This is the lower half of the fork that holds a drone's camera between a pitch motor and a bearing, and which a roll motor turns from behind. From the point where the pitch axis (x) and roll axis (y, rearward) cross, the upper half meets it at z 0, with 1.4 mm screws coming down at x ±16.9, y 15.6; the pitch motor's 12.2 mm base, its flats 11.6 mm apart in height, lies at x 18.1 to 19.3 and its 11 mm rotor reaches in to x 14.1; a bearing 8 mm across fills x −13.1 to −15.6; the roll motor's face is at y 19.8, with a 7 mm neck, flats 5.6 mm apart in height, and a 9 mm flange at y 17.4 to 18.3. The camera, 24.4 mm wide, sweeps a radius of 11.7 mm and has a lug at 7.6 to 9 mm radius, x −15.6 inward, upright when level, to be stopped after 100° of forward turn; torque is 5 mN·m in pitch and 12 in roll, four 0.9 mm cable bundles run inside, and 50,000 are needed yearly.

Splitting the fork on the plane of both axes lets the motors and bearing be laid in from below, each into a half-round seat. The half is moulded in PC-ABS with 1.1 mm walls, hollow for the cables. Round the bearing, solid plastic from 4.05 to 7.2 mm radius would be 3.15 mm thick, and would sink there and pull the seat out of round. So a slot runs under the bearing from x −14.1 to −15.3, down to 6.1 mm radius but no farther back than y 5.3, as the cables' hollow begins at y 6.4. It leaves walls of 1.0 and 1.2 mm beside it, on which the bearing rests over 1.0 and 0.3 mm, and 1.1 mm below and behind the slot.

Two barrels of 7.2 mm radius hold the pitch motor and the bearing, from x 13 to 20.5 on each side, which leaves 0.8 mm beside the camera. The cross member starts 13.2 mm behind the pitch axis, clear of the camera's 11.7 mm sweep. A small barrel at its middle grips the roll motor's flatted neck. A flat under the pitch motor's base keeps that from turning.

On the front of the bearing's barrel a lug stands out to 9 mm radius. Its upper face slopes down 10°, so the camera's lug lands flat on it at 100°, with 5 mN·m / 8.3 mm = 0.6 N from the motor. Bosses of 3.2 mm have 1.1 mm pilots, 3.8 mm deep, for the screws from above.

The part in CadQuery (millimetres):

```python
"""Yoke bottom."""

import math
import cadquery as cq

FINE = 1.1  # wall
DRAFT = 1.0
SHELL_DRAFT = 0.7  # deep shells
GLUE = 0.05  # bond line

SCREW_PILOT, SCREW_BOSS = 1.1, 3.2
BIG_NECK_D, BIG_NECK_FLATS = 7, 5.6  # the roll motor's hub
LITTLE_BASE_D, LITTLE_BASE_H, LITTLE_BASE_FLATS, LITTLE_ROTOR_D = 12.2, 1.2, 11.6, 11  # the pitch motor
PITCH_RANGE = (-40, 100)
PITCH_LUG, PITCH_LUG_X = (7.6, 9), 15.6  # its radii, and how far it reaches over the yoke
YOKE_IN, YOKE_OUT, YOKE_R, YOKE_H, YOKE_HUB_R = 13, 20.5, 7.2, 4.8, 6.2
YOKE_FRONT, YOKE_BACK = 13.2, 19.5  # its cross member, behind the pitch axis
YOKE_SCREW = (16.9, 15.6)
IDLER_BEARING = (5, 8, 2.5)
PITCH_BASE_X = YOKE_OUT - FINE - 0.1

ALONG_X = cq.Location(cq.Plane.named("YZ"))  # lays a shape built along z along +x: its x and y become y and z
FORWARD = cq.Location(cq.Plane.named("XZ"))  # along -y: its x and y become x and z


def slope(degrees):
    return math.tan(math.radians(degrees))


def both(half):
    """The whole outline, or all places, from those of the left half."""
    return list(half) + [(-c[0], *c[1:]) for c in reversed(half) if c[0]]


def oblong(x0, x1, y0, y1):
    return [(x0, y0), (x1, y0), (x1, y1), (x0, y1)]


def ring(corners, z=0.0, inset=0.0):
    """The outline through anticlockwise corners (x, y, radius) at height z, moved inward by inset."""
    count = len(corners)
    spots = [cq.Vector(c[0], c[1], z) for c in corners]
    ways = [(spots[(k + 1) % count] - spots[k]).normalized() for k in range(count)]
    bends = []
    for k, corner in enumerate(corners):
        a, b = ways[k - 1], ways[k]
        turn = a.cross(b).z
        spot = spots[k] + (b - a) * (inset / turn)
        if len(corner) < 3:
            bends.append((spot,))
            continue
        r = max(corner[2] - math.copysign(1, turn) * inset, 0.3)
        half = math.acos(a.dot(b)) / 2
        reach = r * math.tan(half)
        middle = spot + (b - a).normalized() * (r * (1 / math.cos(half) - 1))
        bends.append((spot - a * reach, middle, spot + b * reach))
    edges = []
    for bend, following in zip(bends, bends[1:] + bends[:1]):
        if len(bend) == 3:
            edges.append(cq.Edge.makeThreePointArc(*bend))
        edges.append(cq.Edge.makeLine(bend[-1], following[0]))
    return cq.Wire.assembleEdges(edges)


def tapered(corners, z0, z1, lean=DRAFT):
    """A prism whose sides lean in going up (out, if lean is negative), at its true size at z = 0."""
    return cq.Workplane(obj=cq.Solid.makeLoft([ring(corners, z, z * slope(lean)) for z in (z0, z1)], True))


def rod(plane, d, start, end):
    """A round along the plane's normal."""
    return cq.Workplane(plane).workplane(offset=start).circle(d / 2).extrude(end - start)


def flatted(plane, d, flats, start, end):
    """A round with two flats that face along z."""
    slab = cq.Workplane(plane).workplane(offset=start).rect(2 * d, flats).extrude(end - start)
    return rod(plane, d, start, end).intersect(slab)


def turned(profile):
    """A profile of (r, z) revolved about z."""
    return cq.Workplane("XZ").polyline(profile).close().revolve(360, (0, 0, 0), (0, 1, 0))


def drum(r, z0, z1, edge):
    """A barrel about z with bevelled edges; its ends are slightly domed, for draft across its axis."""
    dome = (r - edge - 1) * slope(1.5)
    return turned([
        (0, z0), (1, z0), (r - edge, z0 + dome), (r, z0 + dome + edge),
        (r, z1 - dome - edge), (r - edge, z1 - dome), (1, z1), (0, z1),
    ]).val()


def yoke_body(wall=0.0):
    """The upper half of the yoke, origin where the pitch and roll axes cross, or the room that a wall leaves in it."""
    plan = both([
        (YOKE_IN - 2, YOKE_FRONT + 0.2, 1),
        (YOKE_IN + 0.4, YOKE_FRONT - 2, 1),
        (YOKE_IN + 0.4, 1),
        (YOKE_OUT - 0.3, 1),
        (YOKE_OUT - 0.3, YOKE_BACK - 3.6, 3),
        (YOKE_OUT - 3.6, YOKE_BACK - 0.25, 3),
    ])
    edge, lean = 0.8 - 0.5 * wall, YOKE_H * slope(DRAFT)
    band = cq.Solid.makeLoft([
        ring(plan, -1, wall),
        ring(plan, YOKE_H - wall - edge, wall + lean),
        ring(plan, YOKE_H - wall, wall + lean + edge),
    ], True)
    barrel = drum(YOKE_R - wall, YOKE_IN + wall, YOKE_OUT - wall, 0.7 - 0.5 * wall).moved(ALONG_X)
    hub = drum(YOKE_HUB_R - wall, wall - YOKE_BACK, -YOKE_FRONT - wall, 0.6 - 0.4 * wall).moved(FORWARD)
    return cq.Workplane(obj=band).union(barrel).union(barrel.mirror("YZ")).union(hub)


# a wall for the idler bearing, and a flat for the pitch motor's base
seats = (
    tapered(oblong(-YOKE_IN - 3.5, -YOKE_IN, -YOKE_R, YOKE_R - 0.8), 0, YOKE_R, -DRAFT)
    .union(
        cq.Workplane("XY")
        .box(LITTLE_BASE_H + 0.4, 7, YOKE_R, centered=(False, True, False))
        .translate((PITCH_BASE_X - LITTLE_BASE_H - 0.1, 0, 0))
    )
    .intersect(yoke_body(FINE / 2))
)

bottom = yoke_body().cut(yoke_body(FINE)).union(seats)

# screw bosses
boss_h = YOKE_H - 0.85
for x, y in both([YOKE_SCREW]):
    bottom = bottom.union(
        cq.Solid.makeCone(SCREW_BOSS / 2, SCREW_BOSS / 2 + boss_h * slope(SHELL_DRAFT), boss_h, cq.Vector(x, y, 0))
    )

# For the pitch motor, the idler bearing and the roll motor's hub.
outside, width = IDLER_BEARING[1:]
bottom = (
    bottom
    .cut(flatted("YZ", LITTLE_BASE_D + 2 * GLUE, LITTLE_BASE_FLATS + 2 * GLUE,
                 PITCH_BASE_X - LITTLE_BASE_H - 0.2, PITCH_BASE_X + GLUE))
    .cut(rod("YZ", LITTLE_ROTOR_D + 0.7, YOKE_IN - 1, PITCH_BASE_X - 1))
    .cut(rod("YZ", outside + 2 * GLUE, -YOKE_IN - width - 0.1, 1 - YOKE_IN))
    .cut(rod("YZ", outside - 1.2, -YOKE_IN - width - 1.5, -YOKE_IN))
    .cut(flatted("XZ", BIG_NECK_D + 2 * GLUE, BIG_NECK_FLATS + 2 * GLUE, -YOKE_BACK - 1, 2 - YOKE_BACK))
)

# Under the idler bearing, so that its seat doesn't sink; it leaves a wall toward the cables' hollow.
idler_slot = tapered(
    oblong(-YOKE_IN - 2.3, -YOKE_IN - FINE, -YOKE_R, YOKE_R - 0.8 - FINE), -1, YOKE_R
).intersect(rod("YZ", 2 * (YOKE_R - FINE), -YOKE_IN - 3, -YOKE_IN))
bottom = bottom.cut(idler_slot)

# only what is above the joint
bottom = bottom.intersect(cq.Workplane("XY").box(100, 100, 20, centered=(True, True, False)))

# On the front of the idler's barrel, before the half is mirrored.
past, outer = slope(PITCH_RANGE[1] - 90), PITCH_LUG[1]
yoke_lug = (
    cq.Workplane("YZ")
    .workplane(offset=-PITCH_LUG_X - 0.2)
    .polyline([
        (-outer, outer * past),
        (-YOKE_R - 0.1, (YOKE_R + 0.1) * past),
        (-YOKE_R - 0.05, 0),
        (0.6 - YOKE_R, 0),
        (1.2 - YOKE_R, 3.6),
        (0.05 - outer, 3.4),
    ])
    .close()
    .extrude(PITCH_LUG_X + 0.2 - YOKE_IN - 0.9)
)
bottom = bottom.union(yoke_lug)

# A pilot with its lead-in.
pilot_hole = turned([
    (0, -0.1), (SCREW_PILOT / 2 + 0.35, -0.1), (SCREW_PILOT / 2, 0.25), (SCREW_PILOT / 2, 3.8), (0, 3.8),
])
for x, y in both([YOKE_SCREW]):
    bottom = bottom.cut(pilot_hole.translate((x, y, 0)))

result = bottom.mirror("XY")
```
